The inlet side of a disposable syringe filter takes liquid from a locked-on syringe and spreads it under a 25 mm filter disc, heat sealed to the outlet half and open over 22.6 mm, whose lower face lies 9.4 mm above the inlet's mouth, the datum. The syringe follows ISO 80369-7 (tip 3.925 to 3.990 mm, 6 % taper; collar thread 8 mm root, 7 mm crests, right hand, two starts, 5 mm lead), while the PVC outlet half, 29 mm across, has its rim face at 9.4 mm and a tongue down to 8.75 mm, there 25.48 mm inside on a 10° cone and 27.49 mm outside, with a 0.4 mm energy director at 26.8 mm. It sees 5.2 bar of water, three times that at burst, 35 N of pull and ethylene oxide at 55 °C; 5,000,000 are needed a year, and users must know this side by eye.

The tongue's energy director calls for ultrasonic welding, so this half is PVC too, injection moulded and tinted transparent blue.

The socket is 4.30 mm at its mouth and 7.8 mm deep. The smallest tip wedges 6.25 mm in, so the cones seal before anything bottoms. Two helical lugs, 7.78 mm across, carry the pull; their sides taper so that side slides draw off them.

Ring grooves and eight channels spread the liquid. Their ribs stop 0.15 mm short of the filter disc, so a scatter of 0.05 mm in weld depth can't crush it.

At the rim, a 10° cone overlaps the tongue by 0.1 mm, which melts. Outside the tongue, a 0.3 mm well takes the melt, and a 0.4 mm lip lands dry on the rim face to end the stroke. Inside the cone, a trap keeps flash upstream of the filter disc.

The wall is 1.5 mm thick under the trap and swells to 2.95 mm at the hub.

The model, in FreeCAD:

```python
"""Inlet half."""

import FreeCAD as App
import Part
from FreeCAD import Vector
from math import radians, sin, tan

BODY_D = 29
RIM_BOTTOM = 7.7
SEAM = 9.4
RIM_DRAFT = 2
FACE_FOOT_D = 26.5
UNDERSIDE_EDGE, UNDERSIDE_HUB = 7.4, 6.3  # the inlet disc swells inside its flat ring and toward its hub
EDGE_R, BLEND_R = 0.15, 0.35
TAPER, STARTS, PITCH, FLANK = 0.06, 2, 2.5, 25
LEAD = STARTS * PITCH
SUNK = 0.2  # how deep the lugs are rooted in the hub's wall
SOCKET_D, SOCKET_DEPTH = 4.3, 7.8
PORT_D, PORT_FLARE_D = 2, 2.6
HUB_MOUTH_D = 6.5
HUB_ROOT_D = 6.65
LUG_SPAN, LUG_WIDTH, LUG_CREST = 7.78, 3.3, 0.7
LUG_START = 0.6  # lower edge of a lug's crest, at its middle
LUG_LEAD_IN, LUG_DRAFT = 12, 2
MEMBRANE_T = 0.15
OPEN_D = 22.6
SEAT_D, SEAT_DRAFT, OUTLET_LAND = 25.2, 10, 9.55
INLET_RELIEF = 0.15  # keeps the inlet half off the membrane, whatever the depth of the weld
MEMBRANE_Z = OUTLET_LAND - MEMBRANE_T
INLET_RIBS = MEMBRANE_Z - INLET_RELIEF
RINGS, RING_PITCH = 16, 0.6
GROOVE_W, CHANNELS, CHANNEL_W = 0.4, 8, 0.5
GROOVE_DEPTH, GROOVE_FLANK = 0.25, 60
CHANNEL_DEPTH, CHANNEL_DRAFT = 0.4, 5
RING_RADII = [(OPEN_D - GROOVE_W) / 2 - k * RING_PITCH for k in range(RINGS)]
TONGUE_END = 8.75
CONE_TOP = 9.3
LIP_W = 0.4
WELL_DRAFT = 5
TRAP_D, TRAP_W, TRAP_FLOOR = 24.8, 0.9, 8.85  # inside the cone: takes flash, and keeps the disc from peeling the weld's edge
FLANK_MELT = 0.1  # flank and energy director melt in the weld

ORIGIN, X_AXIS, Z_AXIS = Vector(0, 0, 0), Vector(1, 0, 0), Vector(0, 0, 1)


def lean(length, angle):
    return length * tan(radians(angle))


def outline(points, radii={}):
    """A closed wire through (r, z) points, rounded at the points that have a radius."""
    places = [Vector(r, 0, z) for r, z in points]
    bends = []
    for i, corner in enumerate(places):
        radius = radii.get(points[i], 0)
        back = (places[i - 1] - corner).normalize()
        ahead = (places[(i + 1) % len(places)] - corner).normalize()
        half_angle = back.getAngle(ahead) / 2
        setback = radius / tan(half_angle)
        middle = corner + (back + ahead).normalize() * (radius / sin(half_angle) - radius)
        bends.append((radius, corner + back * setback, middle, corner + ahead * setback))
    edges = []
    for i, (radius, start, middle, end) in enumerate(bends):
        edges.append(Part.LineSegment(bends[i - 1][3], start).toShape())
        if radius:
            edges.append(Part.Arc(start, middle, end).toShape())
    return Part.Wire(edges)


def turned(points, radii={}):
    return Part.Face(outline(points, radii)).revolve(ORIGIN, Z_AXIS, 360)


def seat_radius(z):
    return SEAT_D / 2 + lean(OUTLET_LAND - z, SEAT_DRAFT)


def drafted_wall(r, top=SEAM, floor=TONGUE_END):
    """The (r, z) points at the top and at the foot of a drafted wall beside the weld."""
    return (r, top), (r - lean(top - floor, WELL_DRAFT), floor)


def helical_ridge(section, lead, turns):
    """A right-hand thread ridge that climbs from its (r, z) section."""
    r, z = section[0]
    helix = Part.makeHelix(lead, turns * lead, r)
    helix.translate(Vector(0, 0, z))
    return helix.makePipeShell([outline(section)], True, True)


def ring_groove(r, width, depth, draft):
    inset = lean(depth, draft)
    return turned([(r - width / 2, 0), (r + width / 2, 0),
                   (r + width / 2 - inset, depth), (r - width / 2 + inset, depth)])


def channel(start, end, angle):
    """A straight channel from start to end along a radius, drafted on all sides."""
    side, inset = CHANNEL_W / 2, lean(CHANNEL_DEPTH, CHANNEL_DRAFT)
    bar = Part.makeWedge(start, 0, -side, -side + inset, start + inset,
                         end, CHANNEL_DEPTH, side, side - inset, end - inset)
    bar.rotate(ORIGIN, X_AXIS, 90)
    bar.rotate(ORIGIN, Z_AXIS, angle)
    return bar


def passages():
    """The room beside the membrane, from z = 0 upward: ring grooves, fed by channels from the centre."""
    outermost, collector = RING_RADII[0], RING_RADII[-1]
    room = [ring_groove(r, GROOVE_W, GROOVE_DEPTH, 90 - GROOVE_FLANK) for r in RING_RADII[:-1]]
    room.append(ring_groove(collector, CHANNEL_W, CHANNEL_DEPTH, CHANNEL_DRAFT))
    # Every second channel ends in the innermost ring; the others run on to the port
    step = 360 / CHANNELS
    room += [channel(-outermost, outermost, 2 * k * step) for k in range(CHANNELS // 4)]
    room += [channel(collector, outermost, (2 * k + 1) * step) for k in range(CHANNELS // 2)]
    return room[0].multiFuse(room[1:]).removeSplitter()


def lug():
    """A short piece of thread on +X, tapered so that a slide draws off it."""
    root, crest, z = HUB_MOUTH_D / 2 - SUNK, LUG_SPAN / 2, LUG_START - LEAD / 8
    section = [(crest, z + LUG_CREST), (crest, z), (root, z - lean(crest - root, LUG_LEAD_IN)),
               (root, z + LUG_CREST + lean(crest - root, FLANK))]
    ridge = helical_ridge(section, LEAD, 1 / 4).rotated(ORIGIN, Z_AXIS, -45)
    inner = (LUG_WIDTH + lean(root, LUG_DRAFT)) / 2
    outer = (LUG_WIDTH - lean(root, LUG_DRAFT)) / 2
    slide = Part.Face(Part.makePolygon([
        Vector(root / 2, -inner, 0), Vector(root * 3 / 2, -outer, 0),
        Vector(root * 3 / 2, outer, 0), Vector(root / 2, inner, 0), Vector(root / 2, -inner, 0),
    ])).extrude(Vector(0, 0, LEAD))
    return ridge.common(slide)


mouth, hub_end, hub_root = (SOCKET_D / 2, 0), (HUB_MOUTH_D / 2, 0), (HUB_ROOT_D / 2, UNDERSIDE_HUB)
swell_edge, swell_foot = (SEAT_D / 2, UNDERSIDE_EDGE), (FACE_FOOT_D / 2, RIM_BOTTOM)
rim_edge = (BODY_D / 2 - lean(SEAM - RIM_BOTTOM, RIM_DRAFT), RIM_BOTTOM)
socket_end = ((SOCKET_D - TAPER * SOCKET_DEPTH) / 2, SOCKET_DEPTH)
lip_top, lip_foot = drafted_wall(BODY_D / 2 - LIP_W)
cone_foot, cone_top = ((seat_radius(z) + FLANK_MELT, z) for z in (TONGUE_END, CONE_TOP))
trap_top, trap_foot = drafted_wall(TRAP_D / 2, CONE_TOP, TRAP_FLOOR)
ramp_foot, ramp_top = ((TRAP_D - TRAP_W) / 2, TRAP_FLOOR), (TRAP_D / 2 - TRAP_W, INLET_RIBS)
port_top, port_foot = (PORT_FLARE_D / 2, INLET_RIBS), (PORT_D / 2, SOCKET_DEPTH)

# Hub, disc, lip, weld groove, cone, trap, port and socket
section = [mouth, hub_end, hub_root, swell_edge, swell_foot, rim_edge, (BODY_D / 2, SEAM),
           lip_top, lip_foot, cone_foot, cone_top, trap_top, trap_foot, ramp_foot, ramp_top,
           port_top, port_foot, socket_end]
radii = dict.fromkeys((mouth, hub_end, socket_end, lip_foot, cone_foot, cone_top, trap_foot), EDGE_R)
radii.update(dict.fromkeys((hub_root, swell_edge, swell_foot, rim_edge, ramp_foot), BLEND_R))
half = turned(section, radii)
half = half.multiFuse([lug().rotated(ORIGIN, Z_AXIS, k * 360 / STARTS) for k in range(STARTS)]).removeSplitter()
face_down = App.Placement(Vector(0, 0, INLET_RIBS), App.Rotation(X_AXIS, 180))
half = half.cut(passages().transformed(face_down.toMatrix())).removeSplitter()

result = half
Part.show(result)
```
